A reducer's motor pinion drives two cranks at half its speed, each through one of these gears.

The pinion has 12 teeth, module 1.5, 20° pressure angle, profile shift +0.35, teeth thinned by 0.03 mm. It turns 27 mm from your axis and always covers the gear's full width. Your gear slides onto a shaft with six straight splines, 9 mm core and 14 mm outside, 2.98 mm wide. A shoulder and a retaining ring hold it 5 mm apart.

Both cranks must stay in phase, whichever spline position the fitter chooses. Total tooth play should be 0.06 mm and spline play 0.02 mm. Worst torque is 10.3 N m. It runs in grease inside a 40 mm round pocket. We need 6,000 a year, and have hobs and broaches but no gear shaper.

Half speed from 12 teeth means 24. At module 1.5 the standard centre distance is 1.5 × 36 / 2 = 27 mm, so the pinion's shift of +0.35 is answered by -0.35 here. The gear is then 37.95 mm across and clears its pocket by 1 mm all round.

Since 24 divides by six, a tooth stands in line with every spline slot. The gear is therefore in time in any of its six positions. To hold that, the hub is broached first and the teeth are hobbed on it.

The slots are 3.00 mm wide for 0.02 mm of play, and open to 14.3 mm so that only the flanks bear. The teeth are thinned by 0.03 mm, which completes the 0.06 mm.

Width is 5 mm. At 10.3 N m the tooth force is 10.3 / 0.018 = 570 N, which case-hardened 16MnCr5 carries. Both faces are ground.

CAD program (FreeCAD, mm):

```python
"""Planet gear."""

from math import acos, cos, degrees, hypot, pi, radians, sin, tan

import FreeCAD as App
import Part
from FreeCAD import Vector

EDGE, LEAD = 0.3, 0.5  # broken edge, lead-in
TAPER_BORE = 15
MODULE = 1.5
PRESSURE_ANGLE = 20
PLANET_TEETH = 24
SHIFT = 0.35
BACKLASH = 0.03
PLANET_W = 5
SPLINES = 6
SPLINE_BORE = 11
SPLINE_W = 3
SPLINE_HUB_ROOT_D = 14.3


def polar(r, angle):
    return Vector(r * cos(radians(angle)), r * sin(radians(angle)), 0)


def chamfered(corners):
    """The (diameter, z) points of a section, with each chamfer cut."""
    points = []
    for k, (d, z, *size) in enumerate(corners):
        if not size:
            points.append((d, z))
            continue
        for other_d, other_z, *_ in (corners[k - 1], corners[(k + 1) % len(corners)]):
            share = size[0] / hypot((other_d - d) / 2, other_z - z)
            points.append((d + (other_d - d) * share, z + (other_z - z) * share))
    return points


def half_section(corners):
    """The face that a turned piece is revolved from."""
    points = [Vector(d / 2, 0, z) for d, z in chamfered(corners)]
    return Part.Face(Part.makePolygon(points + points[:1]))


def tip_diameter(module, teeth, shift):
    return module * (teeth + 2 + 2 * shift)


def spline(points, **tangents):
    curve = Part.BSplineCurve()
    curve.interpolate(Points=points, **tangents)
    return curve.toShape()


def toothed(module, teeth, shift, angle, thinning):
    """Involute teeth of full depth, one of them on +x; they stand a little over their blank."""
    blank_d = tip_diameter(module, teeth, shift)
    root, tip = (blank_d - 4.5 * module) / 2, (blank_d + 0.1) / 2
    pressure, pitch = radians(angle), 360 / teeth
    base = module * teeth / 2 * cos(pressure)
    at_base = (pi / 2 + 2 * shift * tan(pressure) - thinning / module) / teeth + tan(pressure) - pressure
    first, last = (tan(acos(min(1, base / r))) for r in (root, tip))
    rolls = [first + (last - first) * k / 6 for k in range(7)]
    flank = [(base * hypot(1, t), degrees(at_base - t + acos(1 / hypot(1, t)))) for t in rolls]  # radius, half angle of the tooth
    (start, foot), (_, land) = flank[0], flank[-1]
    edges = []
    for a in (k * pitch for k in range(teeth)):
        gap = [polar(start, a + foot), polar(root, a + pitch / 2), polar(start, a + pitch - foot)]
        edges += [
            spline([polar(r, a - half) for r, half in flank]),
            Part.Arc(polar(tip, a - land), polar(tip, a), polar(tip, a + land)).toShape(),
            spline([polar(r, a + half) for r, half in flank]),
            spline(gap, InitialTangent=gap[0] * -1, FinalTangent=gap[2]),
        ]
    return Part.Face(Part.Wire(edges))


def hub_spline(width):
    slots = [
        Part.makeBox(TAPER_BORE, SPLINE_W, width, Vector(-TAPER_BORE / 2, -SPLINE_W / 2, 0)).rotated(
            Vector(0, 0, 0), Vector(0, 0, 1), 360 * k / SPLINES)
        for k in range(SPLINES // 2)
    ]
    outline = Part.makeCylinder(SPLINE_BORE / 2, width).multiFuse(slots)
    return outline.common(Part.makeCylinder(SPLINE_HUB_ROOT_D / 2, width))


PLANET_D, SPLINE_MOUTH = tip_diameter(MODULE, PLANET_TEETH, -SHIFT), SPLINE_BORE + 2 * EDGE

blank = half_section([(SPLINE_MOUTH, 0), (PLANET_D, 0, LEAD), (PLANET_D, PLANET_W, LEAD), (SPLINE_MOUTH, PLANET_W),
                      (SPLINE_MOUTH - PLANET_W, PLANET_W / 2)]).revolve(Vector(0, 0, 0), Vector(0, 0, 1), 360)

# each spline is in line with a tooth, so the planet is timed whichever way it goes on
teeth = toothed(MODULE, PLANET_TEETH, -SHIFT, PRESSURE_ANGLE, BACKLASH).extrude(Vector(0, 0, PLANET_W))
planet = blank.common(teeth).cut(hub_spline(PLANET_W))

result = planet.removeSplitter()
Part.show(result)
```
